This is the rear half of the lower cover of an indoor robot. Heights are from the floor, depths from the seam plane with the front half.

It runs from 28 mm up to the torso at 690, whose edge laps inside it from 662. Inside it must clear the tyres (196 mm to each side, 235 deep, 150 high) and the battery (190 wide, 260 deep, 258 high). Nothing may pass 300 mm in depth or to either side.

Fixing points, M4, both sides: frame at 158 and torso at 676, 18 mm deep; seam strips at 60, 280, 420 and 555, 13 mm deep.

A printer 205 mm wide slides out between 397 and 603 high, behind a flat hinged door of 242 x 250. The runners of its slides come out below it, down to 386. Two brake levers near the middle, 75 high, are lifted by hand.

Guests kick and lean on it. 300 a year.

A curved cover of this size at 300 a year suits vacuum forming: one simple tool, and ABS that takes kicks and paint. A 6 mm sheet thins to about 3 mm in the draw. The sides have 3 degrees of draft, and the shape bulges to 285 mm deep round tyres and battery, then draws in above them.

A flat door cannot close on a curve, so a flat pad about 290 mm wide stands out at 198 mm deep, with sides sloped 24 degrees to leave the tool, and runs down into the bulge. Its doorway is 222 x 230 mm: the printer passes with 8 mm to spare, its runners clear the lower edge, at 381, by nearly 5 mm, and the door laps 10 mm all round. Four 4.5 mm holes beside it take the hinges.

A formed shell varies in size, so the four frame and torso holes are 12 mm, for M4 screws under wide washers. The eight seam holes are 5 mm. An opening of 96 x 64 mm, centred 90 mm up, lets a hand reach the levers.

CAD program (build123d, mm):

```python
"""Skirt rear."""

import functools
import math
from bisect import bisect
from build123d import *

WALL, DRAFT, SEAM_GAP = 3, 3, 0.6
SKIRT_Z = 28
WAIST_Z = 690
COLUMN = [(0, 220, 130, 256, 2.6, 6), (28, 231, 135, 268, 2.6, 6), (80, 244, 140, 280, 2.6, 5.6), (135, 249, 142, 285, 2.6, 5),
          (180, 249, 142, 285, 2.6, 4.5), (265, 243, 142, 270, 2.7, 3.6), (380, 230, 141, 186, 2.9, 2.7), (520, 218, 140, 170, 3.1, 2.8),
          (660, 214, 140, 166, 3.2, 3), (745, 214, 140, 163, 3.2, 3), (880, 204, 140, 158, 3.2, 3), (1060, 206, 140, 152, 3.2, 3),
          (1130, 206, 140, 146, 3.2, 3), (1162, 194, 137, 134, 3.1, 2.9), (1183, 160, 130, 112, 2.8, 2.6), (1194, 108, 121, 84, 2.4, 2.3),
          (1202, 70, 114, 66, 2.1, 2), (1212, 58, 109, 57, 2, 2), (1235, 52, 104, 52, 2, 2)]
NOSE = [(0, 214, 220, 2.1), (28, 225, 229, 2.1), (75, 237, 237, 2.2), (135, 244, 255, 2.3), (180, 241, 252, 2.3), (225, 228, 237, 2.3),
        (270, 200, 208, 2.2), (310, 160, 168, 2.1), (335, 122, 134, 2), (380, 40, 60, 2)]
CREASE = 10
LEDGE_Z, LEDGE, LEDGE_ANGLE, LEDGE_ABOVE, LEDGE_BELOW = 54, 19, 48, 12, 26  # crescent ledge under the nose
SKIRT_REAR_ROWS = tuple(range(6, 736, 27))
LAP_SCREW_Z = 676
TAB_Y = 18
SHELL_HOLE = 12
SEAM_HOLE = 5
SKIRT_SCREW_Z = (158, LAP_SCREW_Z)
STRIP_SCREW_Y = 13
STRIPS = {"hem": (32, 128, (60,)), "skirt": (174, 656, (280, 420, 555)), "torso": (746, 1090, (850, 980))}  # bottom, top and screws
PAD_ROOT, PAD_DRAFT, PAD_CORNER, PAD_EDGE = 85, 24, 30, 8  # flat pads on the back
HATCH_Y, HATCH_Z, HATCH, HATCH_DROP = 198, 496, (300, 350), 36  # the pad runs down into the bulge of the skirt
DOOR_T = 3
DOORWAY = (222, 230)
DOOR_CORNER = 10
HINGE_X, HINGE_Y, HINGE_PITCH, HINGE_HOLES, HINGE_LEAVES = 125, 9, 140, 24, (11, -25)
RELEASE_WAY, RELEASE_WAY_Z = (96, 64), 90  # opening for the brakes' levers
AXLE_Y = 160
CLEAR = {3: 3.4, 4: 4.5, 5: 5.5, 6: 6.6, 8: 9}
UP = (0, 0, 1)
BACK = (0, 1, 0)
STANDING, HANGING = (Align.CENTER, Align.CENTER, Align.MIN), (Align.CENTER, Align.CENTER, Align.MAX)


def facing(at, way):
    """A place whose z points that way; its y points up if the way is level."""
    way = Vector(way).normalized()
    return Location(Plane(Vector(at), (1, 0, 0) if abs(way.Z) > 0.999 else Vector(UP).cross(way), way))


def grid(w, h, x=0, y=0, z=0):
    """The corners of a rectangle, or the ends of a line if one size is 0."""
    return [Pos(x + i * w / 2, y + j * h / 2, z) for i in ((-1, 1) if w else (0,)) for j in ((-1, 1) if h else (0,))]


def on(bases, places):
    return [base * place for base in bases for place in places]


def lifted(places, z):
    return [place * Pos(0, 0, z) for place in places]


def holes(places, d, depth, above=0.0):
    with Locations(*lifted(places, above)):
        Cylinder(d / 2, depth + above, align=HANGING, mode=Mode.SUBTRACT)


def along(rows, z):
    """The sizes at height z, on curves that pass through the rows and never overshoot them."""
    k = min(max(bisect([row[0] for row in rows], z) - 1, 0), len(rows) - 2)
    rate = lambda i, c: (rows[i + 1][c] - rows[i][c]) / (rows[i + 1][0] - rows[i][0])

    def slope(i, c):
        p, q = rate(max(i - 1, 0), c), rate(min(i, len(rows) - 2), c)
        return 2 * p * q / (p + q) if p * q > 0 else 0

    h = rows[k + 1][0] - rows[k][0]
    t = min(max((z - rows[k][0]) / h, 0), 1)
    return [(1 - t) ** 2 * ((1 + 2 * t) * rows[k][c] + t * h * slope(k, c)) + t * t * ((3 - 2 * t) * rows[k + 1][c] + (t - 1) * h * slope(k + 1, c))
            for c in range(1, len(rows[0]))]


def skin(side, angle, z):
    """The outside at height z, angle degrees from the middle toward +x."""
    across, out = math.sin(math.radians(angle)), math.cos(math.radians(angle))
    oval = lambda half, deep, full: (abs(across / half) ** full + (max(out, 0) / deep) ** full) ** (-1 / full)
    half, front, back, front_full, back_full = along(COLUMN, z)
    r = oval(half, back, back_full) if side > 0 else oval(half, front, front_full)
    if side < 0:
        nose = oval(*along(NOSE, z))
        r = max(r, nose) + max(CREASE - abs(r - nose), 0) ** 2 / (4 * CREASE)
        r += LEDGE * max(1 - (angle / LEDGE_ANGLE) ** 2, 0) ** 1.3 * math.exp(-((z - LEDGE_Z) / (LEDGE_ABOVE if z > LEDGE_Z else LEDGE_BELOW)) ** 2)
    return Vector(r * across * (1 - r * out * math.tan(math.radians(DRAFT)) / half), side * r * out, z)


def outward(side, angle, z):
    return (skin(side, angle + 0.2, z) - skin(side, angle - 0.2, z)).cross(skin(side, angle, z + 0.3) - skin(side, angle, z - 0.3)).normalized() * -side


def section_at(side, z, inset, level, relief=0):
    """Half the body's outline, with its crown further in by relief; it runs a little past the seam."""
    past = 90 + math.degrees(math.atan(14 / along(COLUMN, z)[0]))
    normals = {a: outward(side, a, z) for a in (past * k / 26 for k in range(-26, 27))}
    points = [skin(side, a, z) - normal * (inset + relief * (1 - normal.X ** 4)) for a, normal in normals.items()]
    if level:
        points = [Vector(p.X, p.Y, z) for p in points]
    return Wire([Edge.make_spline(points, parameters=list(range(len(points)))), Edge.make_line(points[-1], points[0])])


@functools.cache
def body(side, rows, inset=0.0, relief=0):
    """Half the body, lofted through its sections at these heights."""
    return Solid.make_loft([section_at(side, z, inset, z in (rows[0], rows[-1]), relief) for z in rows])


def seam_angle(y, z):
    return math.degrees(math.acos(y / along(COLUMN, z)[0]))


def seam_screws(side, heights):
    """Where the screws beside the seam bear on a shell."""
    places = []
    for z in heights:
        for hand in (-1, 1):
            angle = hand * seam_angle(TAB_Y, z)
            normal = outward(side, angle, z)
            places.append(facing(skin(side, angle, z), (normal.X, normal.Y, 0)))
    return places


def strip_screws(name, hand=1, flank=1):
    """Where the rear shell's screws into a lap strip bear; flank -1 mirrors them across the seam."""
    places = []
    for z in STRIPS[name][2]:
        angle = hand * seam_angle(STRIP_SCREW_Y, z)
        at, way = skin(1, angle, z), outward(1, angle, z)
        places.append(facing((at.X, flank * at.Y, z), (way.X, flank * way.Y, way.Z)))
    return places


def pad(y, z, size, inset):
    """A drafted flat pad on the back."""
    grow = (y - PAD_ROOT) * math.tan(math.radians(PAD_DRAFT)) - inset / math.cos(math.radians(PAD_DRAFT))
    with BuildPart() as block:
        with BuildSketch(Plane(facing((0, PAD_ROOT, z), BACK))):
            RectangleRounded(size[0] + 2 * grow, size[1] + 2 * grow, PAD_CORNER + grow)
        extrude(amount=y - PAD_ROOT - inset, taper=PAD_DRAFT)
        fillet(block.faces().sort_by(Axis.Y)[-1].edges(), PAD_EDGE - inset)
    return block.part


def skirt_rear_form(inset):
    return body(1, SKIRT_REAR_ROWS, inset).fuse(pad(HATCH_Y, HATCH_Z - HATCH_DROP, HATCH, inset))


def half_shell(form, side, bottom, top):
    """The formed sheet, trimmed at the seams."""
    add(form(0))
    with Locations((0, side * (150 + SEAM_GAP / 2), bottom)):
        Box(600, 300, top - bottom, align=STANDING, mode=Mode.INTERSECT)
    add(form(WALL), mode=Mode.SUBTRACT)


STRIP_SCREWS = {name: strip_screws(name, -1) + strip_screws(name, 1) for name in STRIPS}
HATCH_FACE = facing((0, HATCH_Y, HATCH_Z), BACK)
HINGES = [Pos(-HINGE_X, y, HINGE_Y) for y in (-HINGE_PITCH / 2, HINGE_PITCH / 2)]
HINGE_FIXINGS = [grid(0, HINGE_HOLES, -x, 0, z - HINGE_Y) for x, z in zip(HINGE_LEAVES, (0, DOOR_T))]

with BuildPart() as shell:
    half_shell(skirt_rear_form, 1, SKIRT_Z, WAIST_Z - SEAM_GAP / 2)
    with BuildSketch(Plane(HATCH_FACE)):
        RectangleRounded(*DOORWAY, DOOR_CORNER)
    extrude(amount=2 * WALL, both=True, mode=Mode.SUBTRACT)
    with BuildSketch(Plane(facing((0, AXLE_Y, RELEASE_WAY_Z), BACK))):
        RectangleRounded(*RELEASE_WAY, 2 * DOOR_CORNER)
    extrude(amount=200, mode=Mode.SUBTRACT)
    holes(on(on([HATCH_FACE], HINGES), HINGE_FIXINGS[0]), CLEAR[4], 6, 2)
    holes(seam_screws(1, SKIRT_SCREW_Z), SHELL_HOLE, 6, 2)
    holes(STRIP_SCREWS["hem"] + STRIP_SCREWS["skirt"], SEAM_HOLE, 6, 2)

result = shell.part
```
